- Mount and heat path for a lamp board at the edge of a drone's aluminium deck. Four places, two above the deck and two below, left and right; 600 a year.
- Datum: a point on the deck's face near its edge, x outward, y along the edge.
- Deck screws: M2.5 at x −16, y ±7.
- Lamp board: 34 × 16 × 1 mm on a 0.2 mm insulating foil. M1.6 × 3 screws at (−4.6, −4.2) and (14.2, 4.2) from its centre, the first figure along y.
- The board must face 38° away from the deck's plane. Its plug points to the nose in every place, so half the boards are turned by 180°.
- Heat: 8 W a board, to go into the deck.
- Nothing, the board's 5.5 mm high plug included, may stand more than 5 mm outward of the datum.

One folded strip can both aim the board and conduct its heat. I use 1.5 mm 5052-H32, which bends without cracking at a 1.5 mm inside radius. It is laser-cut, bent once by 128°, drilled and tapped in a jig, and anodised.

The strip is 35 mm wide, just over the board's length, and stays that wide round the bend because the heat goes that way. From the board's middle to the start of the foot is 10.7 mm, so 8 W drops 8 × 0.0107 / (138 × 52.5 × 10⁻⁶) = 12 K. The foot runs back 20 mm and narrows to 22 mm. It lies on the deck in thermal paste.

The face has four M1.6 threads instead of two, the second pair turned by 180° about the board's centre. One bracket therefore serves all four places.

The leg leans back from the datum, so the bracket itself stays inside the edge.

The model, in CadQuery:

```python
"""Lamp bracket. Carries a lamp board; its foot, laid in thermal paste, passes the heat to the deck."""

import math
import cadquery as cq

M25_CLEAR = 2.9
LAMP_LEAN = 38
BRACKET_W, BRACKET_T, BRACKET_R, BRACKET_LEG, BRACKET_FOOT, BRACKET_HEEL = 35, 1.5, 1.5, 14.5, 20, 22
BRACKET_HOLES = [(-16, side * 7) for side in (1, -1)]
LAMP_MID = 5.7
LAMP_HOLES = [(-4.6, -4.2), (14.2, 4.2)]


def polar(r, angle):
    return r * math.cos(math.radians(angle)), r * math.sin(math.radians(angle))


def lamp_face():
    """The leaning face of a lamp bracket, from where the bend ends: x across, y up the slope."""
    outer = BRACKET_R + BRACKET_T
    dx, dz = polar(1, LAMP_LEAN)
    return cq.Plane(origin=(outer * (dx - 1), 0, outer * (dz + 1)), xDir=(0, 1, 0), normal=(dx, 0, dz))


BRACKET_TAPS = [(way * x, LAMP_MID + way * y) for way in (1, -1) for x, y in LAMP_HOLES]

outer, face = BRACKET_R + BRACKET_T, lamp_face()

foot = (
    cq.Workplane("XY")
    .polyline([
        (-outer, BRACKET_W / 2),
        (-outer - 6, BRACKET_W / 2),
        (-BRACKET_FOOT, BRACKET_HEEL / 2),
        (-BRACKET_FOOT, -BRACKET_HEEL / 2),
        (-outer - 6, -BRACKET_W / 2),
        (-outer, -BRACKET_W / 2),
    ])
    .close()
    .pushPoints(BRACKET_HOLES)
    .circle(M25_CLEAR / 2)
    .extrude(BRACKET_T)
)

bend = (
    cq.Workplane("YZ", origin=(-outer, 0, 0))
    .rect(BRACKET_W, BRACKET_T, centered=(True, False))
    .revolve(90 + LAMP_LEAN, (0, outer, 0), (-1, outer, 0))
)

leg = (
    cq.Workplane(face)
    .rect(BRACKET_W, BRACKET_LEG, centered=(True, False))
    .pushPoints(BRACKET_TAPS)
    .circle(0.8)
    .extrude(-BRACKET_T)
    .edges(cq.selectors.ParallelDirSelector(face.zDir))
    .edges(">Z")
    .fillet(2.5)
)

result = foot.union(bend).union(leg)
```
